Our sideways-driving wheel carries slanted rollers, each split into two halves with the wheel's lug between them. This part is the hard core of one half. Rubber is moulded over it afterwards.

Distances run along the roller's axis from the lug's middle. The lug is 2.2 mm thick. On its face stands a conical boss, from radius 6.8 to 4.4 mm, ending at 2.2 mm. A 6 mm bronze bush sticks out to 5 mm. A steel pin runs through the bush to 30 mm. It is 2.96 mm in diameter, knurled where the core grips it, and core and pin turn together.

The rubber's outside has a radius of 10.6 mm near the lug and 5.65 mm at 30 mm. It should be at least 2 mm thick beside the core. Up to 28 N presses on the roller anywhere along it.

56 per robot, 56,000 a year.

The core has to turn close to the lug without touching it. It starts at 1.5 mm, 0.4 mm off the lug's face, and a conical recess clears the boss. Behind the recess a flat face at 5.2 mm runs against the bush's end with 0.2 mm of play, so the bronze takes the end thrust.

The pin is gripped over 7.7 mm only, behind a 0.3 mm lead-in, in a 2.86 mm bore, 0.1 mm under the pin. Beyond that the bore opens to 3.36 mm, and its draft widens it to 3.65 mm at the end. This keeps the pressing force down, while the pin still backs up the core out to its end, once the core has given by 0.35 mm there.

Outside, a flange of 8.2 mm radius supports the rubber beside the lug and leaves it 2.4 mm thick. The core then narrows to a slim neck and a tip of 3.2 mm radius, where 2.4 mm of rubber remain.

PA6 is tough enough for the press fit and bonds with a matching rubber grade. The mould parts at the flange, where the gate is.

The model, in CadQuery:

```python
"""Roller core."""

import math
import cadquery as cq

DRAFT, BORE_DRAFT = 1, 0.5
PLAY = 0.1  # taken twice, at the bush's end and round the pin beyond its seat
ROLLER_GAP = 1.5
ROLLER_END = 30
ROLLER_PIN_D = 2.96
ROLLER_BORE = 2.86
ROLLER_SEAT = 8
BUSH_D = 6
BUSH_L = 10
CONE_R = 6.8
CORE_FLANGE_R, CORE_NECK_R, CORE_NECK, CORE_TIP_R = 8.2, 4.4, 9, 3.2


def lean(height, degrees=DRAFT):
    """What a drafted wall moves in over that height."""
    return abs(height) * math.tan(math.radians(degrees))


THRUST = BUSH_L / 2 + 2 * PLAY
CORE_SKIN = ((CORE_FLANGE_R, ROLLER_GAP), (CORE_FLANGE_R, ROLLER_GAP + 1.2), (CORE_NECK_R, CORE_NECK), (CORE_TIP_R, ROLLER_END))

seat_end, clear = THRUST + ROLLER_SEAT, ROLLER_PIN_D / 2 + 2 * PLAY
profile = [
    *CORE_SKIN,
    (clear + lean(ROLLER_END - seat_end, BORE_DRAFT), ROLLER_END),
    (clear, seat_end),
    (ROLLER_BORE / 2, seat_end),
    (ROLLER_BORE / 2, THRUST + 0.3),
    (ROLLER_BORE / 2 + 0.3, THRUST),
    (BUSH_D / 2 + 0.5, THRUST),
    (CONE_R + 0.5, ROLLER_GAP),
]

result = cq.Workplane("XZ").polyline(profile).close().revolve(360, (0, 0, 0), (0, 1, 0))
```
